Two of these hold the tail of a linear actuator, one on each side of its eye. The eye is 20 mm wide and turns on a 6 mm pin; leave 21 mm between the pair. The pin lies 24.6 mm above a 21 mm plywood slab, on which the brackets stand.

The actuator pushes and pulls with up to 500 N, shared by the two, and rocks between 5 and 9 degrees above level. Mind its gearbox: the flat back is 14 mm in front of the pin's axis and reaches 22 mm to each side of the middle, and it must not touch when it rocks.

A sheet-metal floor surrounds the spot. Its opening runs from 18 mm behind the pin to 21 mm in front, and 43 mm to each side of the middle. Dry, indoors. 4,000 pieces a year.

Each bracket takes 250 N, nearly along its own plane, so a flat upright on a bent foot is enough. It is 3 mm S235, laser cut, bent once and zinc plated. At the upright's root, 250 N x 22 mm on a section of 3 x 28 mm gives 14 MPa. The flat foot bears more, as the load twists it between the bend and the bolts: 250 N x 23 mm over 0.31 x 28 x 3² mm³ gives at most 74 MPa in shear, and S235 yields in shear at about 135 MPa.

Clearance sets the width, not stress. At 28 mm the upright passes the rocking gearbox by close to 2 mm. Above a shoulder it tapers to a 9 mm radius round the pin.

The foot runs 30 mm outward, inside the floor's opening, and widens to 32 mm only where it is clear of the gearbox. That makes room for two M5 bolts, 18 mm apart, through the slab.

The 6.2 mm pin hole is drilled in a jig after bending, so the bend's tolerance doesn't shift its height and the holes of a pair line up.

The part in CadQuery (millimetres):

```python
"""Tail bracket. x runs from the pin's axis, z up from the slab; y runs outward from the inner face, 10.5 mm from the middle of the pair."""

import math
import cadquery as cq

SLAB_T = 21
SLAB_GAP = 6
FOOT_T = 1
LOWER_TOP = FOOT_T + SLAB_T
UPPER_Z = LOWER_TOP + SLAB_GAP
BASE_TOP = UPPER_Z + SLAB_T
BOLT_HOLE = 5.5
ANKLE_X, ANKLE_Z = 424, 176
SWING = 80
ACT_RET = 230
LUG_R, ROD_SLOPE = 77.5, 9  # the arm that the rod's far end pushes, and the rod's slope when it is drawn in
LUG_ANGLE = ROD_SLOPE - 90 - SWING / 2
CLEVIS_HOLE = 6.2
TAIL_T, TAIL_BEND, TAIL_W, TAIL_FOOT, TAIL_EYE, TAIL_BOLT_X, TAIL_BOLT_Y = 3, 3, 28, 30, 9, 9, 21
TAIL_FOOT_W, TAIL_FLARE = 32, 8  # the upright is narrower than the foot, so that the actuator's gearbox rocks clear of it


def polar(r, angle, about=(0, 0)):
    return about[0] + r * math.cos(math.radians(angle)), about[1] + r * math.sin(math.radians(angle))


LUG = polar(LUG_R, LUG_ANGLE, (ANKLE_X, ANKLE_Z))
TAIL = polar(-ACT_RET, ROD_SLOPE, LUG)
TAIL_H = TAIL[1] - BASE_TOP
TAIL_SHOULDER = TAIL_T + TAIL_BEND + 1


def tail_outline(root):
    """The bracket seen along its pin, from root upward."""
    rise = TAIL_H - TAIL_SHOULDER
    way = math.atan2(rise, -TAIL_W / 2) - math.asin(TAIL_EYE / math.hypot(TAIL_W / 2, rise))
    x, z = polar(TAIL_EYE, math.degrees(way) - 90, (0, TAIL_H))
    return (
        cq.Workplane("XZ")
        .moveTo(-TAIL_W / 2, root)
        .lineTo(TAIL_W / 2, root)
        .lineTo(TAIL_W / 2, TAIL_SHOULDER)
        .lineTo(x, z)
        .threePointArc((0, TAIL_H + TAIL_EYE), (-x, z))
        .lineTo(-TAIL_W / 2, TAIL_SHOULDER)
        .close()
    )


def tail_foot_outline():
    """The foot's plan, which widens from the bend to its bolts."""
    half = [(TAIL_W / 2, TAIL_SHOULDER), (TAIL_FOOT_W / 2, TAIL_SHOULDER + TAIL_FLARE), (TAIL_FOOT_W / 2, TAIL_FOOT)]
    return cq.Workplane("XY").polyline(half + [(-x, y) for x, y in half[::-1]]).close()


bend = TAIL_T + TAIL_BEND
top = TAIL_H + TAIL_EYE

bracket = (
    cq.Workplane("YZ")
    .moveTo(TAIL_FOOT, 0)
    .lineTo(bend, 0)
    .tangentArcPoint((0, bend), relative=False)
    .lineTo(0, top)
    .lineTo(TAIL_T, top)
    .lineTo(TAIL_T, bend)
    .tangentArcPoint((bend, TAIL_T), relative=False)
    .lineTo(TAIL_FOOT, TAIL_T)
    .close()
    .extrude(TAIL_W / 2, both=True)
    .intersect(tail_outline(0).extrude(TAIL_FOOT, both=True))
    .union(tail_foot_outline().extrude(TAIL_T))
)

clevis_hole = cq.Workplane("XZ", origin=(0, 0, TAIL_H)).circle(CLEVIS_HOLE / 2).extrude(TAIL_FOOT, both=True)
bolt_holes = (
    cq.Workplane("XY")
    .pushPoints([(-TAIL_BOLT_X, TAIL_BOLT_Y), (TAIL_BOLT_X, TAIL_BOLT_Y)])
    .circle(BOLT_HOLE / 2)
    .extrude(2 * TAIL_T, both=True)
)

result = bracket.cut(clevis_hole).cut(bolt_holes)
```
